- Front frame of a cabinet, in which two doors hang.
- It fills an opening 840 wide and 620 high between posts and rails, its face 1 mm behind theirs. Datum: the centre of that face.
- M6 threads in the top and bottom rails at x ±300, 19 mm behind the face.
- Doors: each 370 × 520, centred at x ±186.25, faces flush with this part.
- Hinge leaves screw on with M5 at x ±387.5, at heights ±142 ±15.
- Welded on behind: two ledges for the door catches and bolts, one above and one below the doors, and three M4 earth studs.
- Each door weighs about 3 kg. Open at 90° it pulls the upper hinge outward with about 20 N.
- Dry indoor use. Yearly need: 200.

Light loads and a large opening suit folded sheet: DC01, 1.5 mm, laser cut, and powder coated once the ledges and earth studs are welded on, with the studs masked.

The outside is 839 × 620 mm, folded to minus tolerance so that it goes in. That tolerance holds over the powder coat, which adds about 0.15 mm to the height. Four flanges run 30 mm back. They stiffen the narrow border, and the top and bottom ones take the M6 screws, so none of these shows on the face.

One window of 747.5 × 525 mm serves both doors. It leaves 2.5 mm round each door and between them, with no centre post in the way when the cabinet is serviced. About 46 mm of sheet remains at each side, wide enough for the hinge leaf in front of the flange. Eight 5.5 mm holes take the hinge screws. Relief notches at the corners let all four flanges fold without tearing.

CAD program (CadQuery, mm):

```python
"""Door surround."""

import cadquery as cq

CLEAR = {2: 2.4, 3: 3.4, 4: 4.5, 5: 5.5, 6: 6.6, 8: 9, 10: 11}
HALF = 500
PROFILE = 40
POST = 80
POST_L = 700
RAIL_L = 2 * (HALF - POST)
SHEET = 1.5
PANEL_W, PANEL_H, PANEL_DEEP, PANEL_SET = RAIL_L - 1, POST_L - 2 * PROFILE, 30, 1  # width and height are +0 / -0.5 over the coat
PANEL_SCREWS = [-300, 300]
DOOR_W = 370
DOOR_H = 520
DOOR_GAP = 2.5
HINGE_PITCH = 30
HINGE_UP = 142
HINGE_X = DOOR_W + DOOR_GAP


def across(width):
    return (-width / 2, width / 2)


def folded(span, run, deep, t):
    """A sheet along y with its two long sides folded toward -z, bent to an inner radius of t."""
    base = cq.Workplane("XY", origin=(0, 0, -deep))
    outer = base.box(span, run, deep, centered=(True, True, False)).edges("|Y and >Z").fillet(2 * t)
    inner = base.box(span - 2 * t, run, deep - t, centered=(True, True, False)).edges("|Y and >Z").fillet(t)
    return outer.cut(inner)


def pan(w, h, deep, t, notch=None):
    """A sheet with four flanges folded toward -z, and a relief notch at each corner."""
    notch = notch or 2 * t + 0.5
    sides = folded(w, h - 2 * notch, deep, t)
    ends = folded(h, w - 2 * notch, deep, t).rotate((0, 0, 0), (0, 0, 1), 90)
    return sides.union(ends)


def side_panel():
    screws = (
        cq.Workplane("XZ", origin=(0, -PANEL_H / 2, 0))
        .pushPoints([(x, PANEL_SET - PROFILE / 2) for x in PANEL_SCREWS])
        .circle(7 / 2)
        .extrude(-PANEL_H)
    )
    return pan(PANEL_W, PANEL_H, PANEL_DEEP, SHEET).cut(screws)


HINGE_ROWS = [y + dy for y in across(2 * HINGE_UP) for dy in across(HINGE_PITCH)]

opening = (
    cq.Workplane("XY")
    .rect(2 * DOOR_W + 3 * DOOR_GAP, DOOR_H + 2 * DOOR_GAP)
    .extrude(-SHEET)
    .edges("|Z")
    .fillet(3)
)
hinge_holes = (
    cq.Workplane("XY")
    .pushPoints([(x, y) for x in across(2 * HINGE_X + HINGE_PITCH) for y in HINGE_ROWS])
    .circle(CLEAR[5] / 2)
    .extrude(-SHEET)
)

result = side_panel().cut(opening).cut(hinge_holes)
```
